The lower end of a foam-filled chiller door must close the door, carry its hinge and hold back the resin. Need: 1,500 a year.

Datum: hinge axis at the door's underside; x along the door, y toward the cabinet, z up, in mm.

- The door's 0.8 mm skin spans x -19 to 713. Inside its front wall is y = -18.2. Its returns cover the inner face, y = 19, up to x = 27 and from x = 685.
- Between these returns, a gasket groove starts at z = 34.
- A hinge cartridge, 14 square, enters from below at the axis. Above this piece it sits in a closed plastic pocket, 17 square outside, which keeps the resin from it and from its hole. Its 20 mm round collar carries the 12 kg door.
- A stop block is welded below at x 24 to 70, y 6 to 15, and pushes with 1.55 kN toward +y.
- A magnet sits inside at x = 645, y = 9, and works a reed switch 9 below the door.
- Resin enters, and air leaves, from below through holes for 16 mm plugs.
- Washed daily.

Hinge and stop both load this piece, so it is 2 mm thick where the skin is 0.8 mm. The material is stainless 304: it welds to the skin, and being practically non-magnetic it lets the magnet's field through to the reed switch.

The section is a channel with its legs up. The front leg, 20 mm high, lies against the skin's front wall for spot welds. The rear leg rises 34 mm to the edge of the gasket groove and forms the door's inner face there. It stops 0.3 mm short of the skin's returns and lies flush with them. The floor runs on past both ends of this leg, to 2 mm short of the skin's ends. That leaves a gap of 1.2 mm to each end wall of the skin, play that the floor needs to go in between the skin's bends, and the bend reliefs beside the leg are open slots, 2 mm wide and 3 mm deep: left open, they would let the resin run out.

Polyester tape, 25 mm wide, therefore closes them from inside, once the channel is welded in and before the cartridge's pocket and the door's liner go in. At each end, strips run from above the front leg down its end, along the end wall and the return, and across the slot. They lie 7 mm wide on the floor, as the pocket stands 8.5 mm from the floor's end. Another strip closes the 0.3 mm joint beside the rear leg, up to the leg's top edge. The tape stays in the door. It isn't aluminium, because washing water reaches it from below, and alkaline cleaners eat aluminium.

A square hole of 14.2 mm lets the cartridge in and keeps it from turning. The collar bears on about 110 mm² round it: 118 N gives 1 MPa. Two 16 mm holes, 400 mm apart, take the foam gun and let the air out.

It is laser cut, and both legs are folded on the brake.

CAD program (FreeCAD, mm):

```python
"""Bottom channel. The hinge axis stands at x = PIVOT_X, y = PIVOT_Y, and z = 0 is the door's underside; the heights among the constants count from the ground."""

import math

import FreeCAD as App
import Part
from FreeCAD import Vector

SKIN = 0.8
PLATE = 2
FLANGE, RELIEF = 20, 2  # height of the front leg, and how far the floor ends short of the skin's ends
HALF = 375
POUR_HOLE = 16
DOOR_POUR_X = (-200, 200)
OPEN_X, OPEN_BOTTOM, OPEN_TOP = 310, 430, 1162
OPEN_Z, OPEN_HALF = (OPEN_BOTTOM + OPEN_TOP) / 2, (OPEN_TOP - OPEN_BOTTOM) / 2
PIVOT_X, PIVOT_Y = -356, -31
DOOR_IN = -12
DOOR_OUT = -50
DOOR_EDGE = 357
DOOR_BOTTOM = 377
SEAL_U = 13
SEAL_X, SEAL_HALF = OPEN_X + SEAL_U, OPEN_HALF + SEAL_U
GROOVE = 6  # half the gap between door skin and door liner
CARTRIDGE = 14
CUT_PLAY = 0.2


def folded(bend, edge, leg, start, end, t=PLATE):
    """Sheet along X with a floor from bend to edge in Y and a leg up at the bend; t is also the inside radius of the bend."""
    side = math.copysign(1, edge - bend)
    inner = bend + side * t
    centre = Vector(start, bend + side * 2 * t, 2 * t)
    diagonal = Vector(0, -side, -1).normalize()

    floor = Part.makePolygon([
        Vector(start, centre.y, 0),
        Vector(start, edge, 0),
        Vector(start, edge, t),
        Vector(start, centre.y, t),
    ])
    inside = Part.Arc(
        Vector(start, centre.y, t), centre + diagonal * t, Vector(start, inner, 2 * t)
    ).toShape()
    upright = Part.makePolygon([
        Vector(start, inner, 2 * t),
        Vector(start, inner, leg),
        Vector(start, bend, leg),
        Vector(start, bend, 2 * t),
    ])
    outside = Part.Arc(
        Vector(start, bend, 2 * t), centre + diagonal * (2 * t), Vector(start, centre.y, 0)
    ).toShape()

    profile = Part.Wire(floor.Edges + [inside] + upright.Edges + [outside])
    return Part.Face(profile).extrude(Vector(end - start, 0, 0))


def block(xs, ys, zs):
    """A box between two values on each axis."""
    size = [b - a for a, b in (xs, ys, zs)]
    return Part.makeBox(*size, Vector(xs[0], ys[0], zs[0]))


def door_channel(leg):
    """An end of the door, legs up; the inner leg lies flush with the skin's returns."""
    ends, lip, face = (RELIEF - HALF, DOOR_EDGE - RELIEF), SEAL_X + GROOVE - 0.3, DOOR_OUT + SKIN
    channel = folded(face, DOOR_IN - 2 * PLATE, FLANGE, *ends)
    channel = channel.fuse(folded(DOOR_IN, PIVOT_Y, leg, -lip, lip))
    for xs in ((ends[0], -lip - PLATE), (lip + PLATE, ends[1])):
        channel = channel.fuse(block(xs, (PIVOT_Y, DOOR_IN - 1), (0, PLATE)))
    return channel.removeSplitter()


# the gaps at its ends and the bend reliefs are taped from inside before the door is foamed; the tape is left out
channel = door_channel(OPEN_Z - SEAL_HALF - GROOVE - DOOR_BOTTOM)

width = CARTRIDGE + CUT_PLAY
cartridge = Part.makeBox(
    width, width, 3 * PLATE, Vector(PIVOT_X - width / 2, PIVOT_Y - width / 2, -1.5 * PLATE)
)
pour_holes = [
    Part.makeCylinder(POUR_HOLE / 2, 4 * PLATE, Vector(x, PIVOT_Y, -2 * PLATE))
    for x in DOOR_POUR_X
]

result = channel.cut(cartridge)
for hole in pour_holes:
    result = result.cut(hole)

Part.show(result)
```
